- Yellow rear housing and handhold of an industrial plug, ≤45 mm across its middle.
- Datum: front joint z = 0, rearwards negative; socket key at 270°.
- Front body: spigot of radius 20.1, 19.65 behind z = -6.9, ending at z = -12; three lugs, 11 mm wide, radius 21.95, z = -3.4 to -6.4, at 90°, 180° and 270°. Lock by 35°. Sprung latch: tip at x = 18.9, y = 10.7; released by screwdriver.
- O-ring: 2 mm cord on radius 18.25, z = -9.5.
- Terminal hoods: radius 17.2, back to z = -27.6.
- Collet: 29 mm ring, bore 25.2, standing at z = -47; 450 N thrust, must not turn.
- Cable seal: cap of 21.4 mm bore inside that ring; cable up to 15 mm.
- Nut: thread 39 × 2, meets the end at z = -79.8; its 31 mm sleeve enters.
- Lid hook: behind z = -41 at 90°, radius 30–31; 80 N.
- 150 N pull, 4 N m, IP44; 200,000 yearly.

One injection moulding in flame-retardant PA6 joins the handhold, lock and cable entry. The tube is 40.6 mm across, with a wall of 2.1 to 2.5 mm.

- **Lock:** two ledges, 3.2 mm thick, hold the lugs with 0.2 mm end play, 0.1 mm at each face. One slide forms both through a window underneath. Stops end the twist, and a 4.5 × 2 mm slot gives access to the latch.
- **Joint seal:** a seat of radius 19.8 squeezes the O-ring by 22%. It lies behind both openings.
- **Collet cup:** a 2 mm floor takes the thrust; six dogs stop rotation.
- **Cable seal:** a 22 mm collar stretches the cap slightly, so it stays on. The 18.4 mm passage clears the cable.
- **Loop:** 3.5 mm wide, with bars of 2.1 mm at their feet; the curved one thins to 1.5 mm at the top. A 50 N side knock at its top gives about 510 / 8.2 = 62 MPa, which is yield. That is its weak direction.

The part in build123d (millimetres):

```python
"""Grip."""

from math import radians, tan
from build123d import *

DRAFT = 0.6
LEAN = tan(radians(DRAFT))
FLANGE_R = 24.5
SPIGOT_L = 12
BAYONETS = (90, 270, 180)
BAYONET_W = 11
BAYONET_Z = -3.4
TWIST = 35
BELL_BORE_R, LEDGE_R, BAR_W, BAYONET_END_Z, PLAY = 22.2, 20.3, 2.2, -7, 0.1
LATCH_X = 18.9
LATCH_TIP_Y = 10.7
LATCH_T = 2.5
LATCH_PLAY = 0.6
LATCH_HOOK = 0.3
CATCH_W = 3
SLOT_Y, SLOT_L, SLOT_W = 8, 4.5, 2
LATCH_Z = BAYONET_END_Z / 2
RING_SEAT_R = 19.8
BELL_Z, TUBE_Z, TUBE_R, STEP_Z, NECK_R = -4.5, -15, 20.3, -58, 18.2
LOOP_Z, LOOP_FOOT_Z, LOOP_TOP, LOOP_W, LOOP_BAR = -41, -29, 30.8, 3.5, 2.1
STAMP_Z, STAMP_R = -64, 3
TUBE_BORE_R, NECK_BORE_R, NECK_END_Z = 18.2, 15.8, -79.8
GLAND_R = 19.5
GLAND_THREAD_L = 8.5
CUP_Z, CUP_BORE_R, CUP_WALL, CUP_FLOOR_T, COLLAR_R, COLLAR_H, PASSAGE_R = -47, 14.65, 1.7, 2, 11, 3.2, 9.2
DOG_W, DOG_H = 2, 1.5
COLLET_BORE_R = 12.6
JAWS = 6


def outline(*corners, plane=Plane.XZ):
    """A sketch through corners (r, z), or (r, z, radius) where one is rounded."""
    with BuildSketch(plane) as sketch:
        with BuildLine():
            Polyline([c[:2] for c in corners], close=True)
        make_face()
        for r, z, radius in (c for c in corners if len(c) == 3):
            fillet(sketch.vertices().sort_by_distance((r, z, 0))[0], radius)
    return sketch.sketch


def dog(play=0):
    """One of the teeth on the cup's floor that keep the collet from turning."""
    side = DOG_W / 2 + play
    section = outline((-side - 0.1, 0), (side + 0.1, 0), (side, -DOG_H - play, 0.5), (-side, -DOG_H - play, 0.5),
                      plane=Plane.YZ.offset(COLLET_BORE_R - 2 * play))
    return extrude(section, CUP_BORE_R - COLLET_BORE_R + 0.5, dir=(1, 0, 0), mode=Mode.PRIVATE)


def under_ledges():  # room for the two locked lugs: one slide forms both, through a window in the bell's underside
    with BuildPart(mode=Mode.PRIVATE) as room:
        with BuildSketch(Plane.XY.offset(BAYONET_END_Z)):
            Circle(BELL_BORE_R)
            Rectangle(BAYONET_W, 2 * FLANGE_R, mode=Mode.INTERSECT)
            Rectangle(BAYONET_W, 2 * FLANGE_R, align=(Align.CENTER, Align.MAX))
        extrude(amount=BAYONET_Z + PLAY - BAYONET_END_Z)
    return room.part


thread_z, cored_z, cup_r, cup_end = NECK_END_Z + GLAND_THREAD_L, STEP_Z + 2.5, CUP_BORE_R + CUP_WALL, CUP_Z + CUP_FLOOR_T
with BuildPart() as bayonet:  # ledges, a stop for each lug at both ends of the twist, and the latch's catch
    Box(BAYONET_W, 2 * FLANGE_R, SPIGOT_L)
    for angle in BAYONETS:
        with Locations(Rot(Z=angle) * Pos(Y=-BAYONET_W / 2 - BAR_W), Rot(Z=angle + TWIST) * Pos(Y=BAYONET_W / 2 + PLAY)):
            Box(FLANGE_R, BAR_W, SPIGOT_L, align=(Align.MIN, Align.MIN, Align.MAX))
    y = LATCH_TIP_Y + LATCH_PLAY
    extrude(outline((LATCH_X - LATCH_T, y - LATCH_HOOK), (LATCH_X + LATCH_T, y + LATCH_HOOK), (LATCH_X, y + CATCH_W + 1),
                    (LATCH_X - 2 * LATCH_T, y + CATCH_W - 1), plane=Plane.XY), SPIGOT_L, dir=(0, 0, -1))
    revolve(outline((LEDGE_R + 0.5, -PLAY), (BELL_BORE_R + 1, -PLAY), (BELL_BORE_R + 1, BAYONET_END_Z),
                    (LEDGE_R, BAYONET_END_Z), (LEDGE_R + 0.06, -1)), mode=Mode.INTERSECT)
with BuildPart() as grip:
    with BuildSketch(Plane.XZ) as wall:
        with BuildLine():
            TangentArc((FLANGE_R, BELL_Z), (TUBE_R, TUBE_Z), tangent=(0, -1))
            neck = Polyline((TUBE_R, TUBE_Z), (TUBE_R, STEP_Z), (NECK_R, STEP_Z), (NECK_R, thread_z + 1),
                            (GLAND_R, thread_z), (GLAND_R, NECK_END_Z + 1), (NECK_R, NECK_END_Z))
            # Cup for the collet, collar for the cable seal, and the O-ring's seat with its lead-in
            Polyline(neck @ 1, (NECK_BORE_R + 0.5, NECK_END_Z), (NECK_BORE_R, NECK_END_Z + 0.8), (NECK_BORE_R - 0.2, STEP_Z),
                     (CUP_BORE_R + 0.1, cored_z), (CUP_BORE_R, CUP_Z), (COLLAR_R, CUP_Z), (COLLAR_R, CUP_Z - COLLAR_H),
                     (PASSAGE_R, CUP_Z - COLLAR_H), (PASSAGE_R + 0.1, cup_end), (cup_r - 0.1, cup_end), (cup_r, cored_z),
                     (TUBE_BORE_R + (cored_z - TUBE_Z) * LEAN, cored_z), (TUBE_BORE_R, TUBE_Z + 0.5), (RING_SEAT_R - 0.03, -SPIGOT_L - 0.2),
                     (RING_SEAT_R + 0.02, BAYONET_END_Z - 1), (LEDGE_R, BAYONET_END_Z), (BELL_BORE_R - 0.07, BAYONET_END_Z),
                     (BELL_BORE_R, -PLAY), (FLANGE_R, -PLAY), (FLANGE_R, BELL_Z))
        make_face()
        for r, z, radius in ((TUBE_R, TUBE_Z, 2), (TUBE_R, STEP_Z, 1.2), (NECK_R, STEP_Z, 0.6), (COLLAR_R, CUP_Z - COLLAR_H, 0.3),
                             (PASSAGE_R, cup_end, 1), (cup_r, cup_end, 1.5), (TUBE_BORE_R, cored_z, 0.5), (cup_r, cored_z, 0.5)):
            fillet(wall.vertices().sort_by_distance((r, z, 0))[0], radius)
    revolve()
    add(bayonet.part)
    add(under_ledges(), mode=Mode.SUBTRACT)
    with Locations((0, 0, CUP_Z)), PolarLocations(0, JAWS):
        add(dog())
    # Slot for a 4 mm blade, too short for a fingernail; the latch lies 3.4 to 5.2 deep under it
    with BuildSketch(Plane.YZ.offset(LATCH_X)), Locations((SLOT_Y, LATCH_Z)):
        RectangleRounded(SLOT_L, SLOT_W, 0.5)
    extrude(amount=FLANGE_R - LATCH_X, mode=Mode.SUBTRACT)
    # Loop for the hook of the socket's lid
    foot = TUBE_R - 0.5
    with BuildSketch(Plane.YZ) as loop:
        for bar, radius, mode in ((0, 1, Mode.ADD), (LOOP_BAR, 0.5, Mode.SUBTRACT)):
            peak, toe = (LOOP_TOP - bar, LOOP_Z + bar), (foot, LOOP_FOOT_Z - bar)
            with BuildLine():
                Polyline(peak, (foot, LOOP_Z + bar), toe)
                RadiusArc(toe, peak, 15 - bar)
            make_face(mode=mode)
            fillet(loop.vertices().sort_by_distance((*peak, 0))[0], radius)
    arch = extrude(amount=LOOP_W / 2, both=True, mode=Mode.PRIVATE)
    add(arch.fillet(0.4, arch.edges().filter_by(Axis.X, reverse=True)))
    # Round outline of the mould's date stamp
    with BuildPart(mode=Mode.SUBTRACT):
        with BuildSketch(Plane.YZ), Locations((0, STAMP_Z)):
            Circle(STAMP_R)
            Circle(STAMP_R - 0.5, mode=Mode.SUBTRACT)
        extrude(amount=-TUBE_R)
        Cylinder(NECK_R - 0.2, -2 * NECK_END_Z, mode=Mode.SUBTRACT)

result = grip.part
```
